- Carries and turns a robot's forearm tube, ±300°, with cables through its middle.
- Datum: front face, against the tube; distances run rearward.
- Tube: Ø170 recess, 6 deep; 14 holes for M12 on Ø124, in 16 equal places, and a Ø8 dowel midway between the two free places, which are neighbours.
- Front seal, Ø170 lip: 12 to 27.
- Taper bearings: Ø140 × 32 from 31; Ø130 × 32 from 396.
- Spacer 425 to 436, stopped by the shaft at 425; its flange bears on the rear bearing through a 0.5 shim, chosen at assembly. Then a gear wheel, bore Ø110, 436 to 516, with a 28 × 10 × 63 key centred at 473.
- Nut M105 × 2: 516 to 534.
- Rear seal, Ø100: lip near 570, entered unseen. A wall stands at 588.
- Cables need a 70 mm way.
- Torque 2,800 N m peak; bending 7 kN m in a hard stop.
- 1,500 a year, in oil.

Cables and bearings set the size here, not strength. With an 80 mm bore, 7 kN m bends the Ø136 middle to about 32 MPa, and 2,800 N m twists the Ø110 wheel seat to 15 MPa before the keyseat's notch.

I turn it from hollow 42CrMo4 bar and grind the seats. Diameters fall towards the rear from the Ø170 head, so bearing, wheel and nut slide on from that end. The head is the front seal's track, the tube's pilot and the front bearing's shoulder, and its 31 mm hold M12 threads 24 deep.

The Ø130 seat stops at 425, short of the bearing's rear face. The nut clamps wheel and spacer hard on this shoulder, so its full force stays off the taper bearings; the shim under the spacer's flange sets their preload. The wheel seat is 110.09 for a shrink fit. The tail tapers to Ø94 so that it opens the unseen seal's lip without cutting it, and ends at 584.

CAD program (CadQuery, mm):

```python
"""Tube shaft. Z runs rearward along its axis, and the front face lies at z = -278: add 278 to a level for its distance from that face."""

import math
import cadquery as cq

LEAD_IN = 1
SEAL_UNDER, SEAL_CONE = 6, 7  # a shaft that enters its seal unseen begins so much under size, with a cone so long (DIN 3760)
DOWEL = 8
DOWEL_LENGTH = 24
PITCH = {12: 1.75}
TAP_DRILL = {12: 10.2}


def drill(d, depth, pilot, deep):
    """A hole of diameter d to its depth, then the pilot drill to its shoulder and its point."""
    return (
        cq.Workplane("XZ")
        .polyline([(0, -1), (d / 2, -1), (d / 2, depth), (pilot / 2, depth), (pilot / 2, deep), (0, deep + 0.3 * pilot)])
        .close()
        .revolve(360, (0, 0), (0, 1))
        .val()
    )


NOSE_BEARING, TAIL_BEARING = (140, 190, 32), (130, 180, 32)
NOSE_SEAL = (170, 200, 15)
TAIL_SEAL = (100, 120, 12)
KEY_D, KEY_WIDTH, KEY_LENGTH, KEY_SUNK, KEY_LEVEL = 110, 28, 63, 7, 195  # a parallel key on the +X side (DIN 6885)
TUBE_SHOULDER = 147
TUBE_SEAT, TUBE_WEB, TUBE_HEAD = 278, 30, NOSE_SEAL[0] - 0.05
NOSE_JOURNAL, TAIL_JOURNAL, WHEEL_SEAT = NOSE_BEARING[0] + 0.03, TAIL_BEARING[0] + 0.02, KEY_D + 0.09
BORE = 80
EDGE = 1
SCREW, SCREW_LENGTH = 12, 50
SCREW_CIRCLE = 124

head, nose, tail, wheel = (d / 2 for d in (TUBE_HEAD, NOSE_JOURNAL, TAIL_JOURNAL, WHEEL_SEAT))
seal, bore = TAIL_SEAL[0] / 2, BORE / 2
end = seal - SEAL_UNDER / 2

# (radius, level), with a lead-in on each journal and on the wheel seat
TUBE_SHAFT = [
    (head - EDGE, -TUBE_SEAT), (head, -TUBE_SEAT + EDGE), (head, -247),
    (nose, -247), (nose, -211 - 2 * LEAD_IN), (nose - LEAD_IN, -211),
    (68, -211), (68, 110),
    (tail, 110), (tail, TUBE_SHOULDER - 2 * LEAD_IN), (tail - LEAD_IN, TUBE_SHOULDER),
    (wheel, TUBE_SHOULDER), (wheel, 236 - 2 * LEAD_IN), (wheel - LEAD_IN, 236),
    (52.5, 236), (52.5, 258),
    (seal, 258), (seal, 297),
    (end, 297 + SEAL_CONE), (end, 306 - EDGE), (end - EDGE, 306),
    (bore + EDGE, 306), (bore, 306 - EDGE), (bore, -TUBE_SEAT + EDGE), (bore + EDGE, -TUBE_SEAT),
]

shaft = cq.Workplane("XZ").polyline(TUBE_SHAFT).close().revolve(360, (0, 0), (0, 1))

keyway = (
    cq.Workplane("YZ", origin=(KEY_D / 2 - KEY_SUNK, 0, KEY_LEVEL))
    .slot2D(KEY_LENGTH, KEY_WIDTH, 90)
    .extrude(KEY_SUNK + 1)
)

thread_depth = math.ceil(SCREW_LENGTH - TUBE_WEB + 2 * PITCH[SCREW])
tapped = drill(SCREW, thread_depth, TAP_DRILL[SCREW], thread_depth + 2 * PITCH[SCREW])
dowel_depth = DOWEL_LENGTH / 2 + 1
reamed = drill(DOWEL, dowel_depth, DOWEL - 0.2, dowel_depth + 0.5)

front = cq.Workplane("XY", origin=(0, 0, -TUBE_SEAT))
screw_holes = front.polarArray(SCREW_CIRCLE / 2, 191.25, 13 * 22.5, 14).eachpoint(lambda loc: tapped.moved(loc), True)

# the dowel stands in the gap
angle = math.radians(157.5)
TUBE_DOWEL = [(SCREW_CIRCLE / 2 * math.cos(angle), SCREW_CIRCLE / 2 * math.sin(angle))]
dowel_hole = front.pushPoints(TUBE_DOWEL).eachpoint(lambda loc: reamed.moved(loc), True)

result = shaft.cut(keyway).cut(screw_holes).cut(dowel_hole)
```
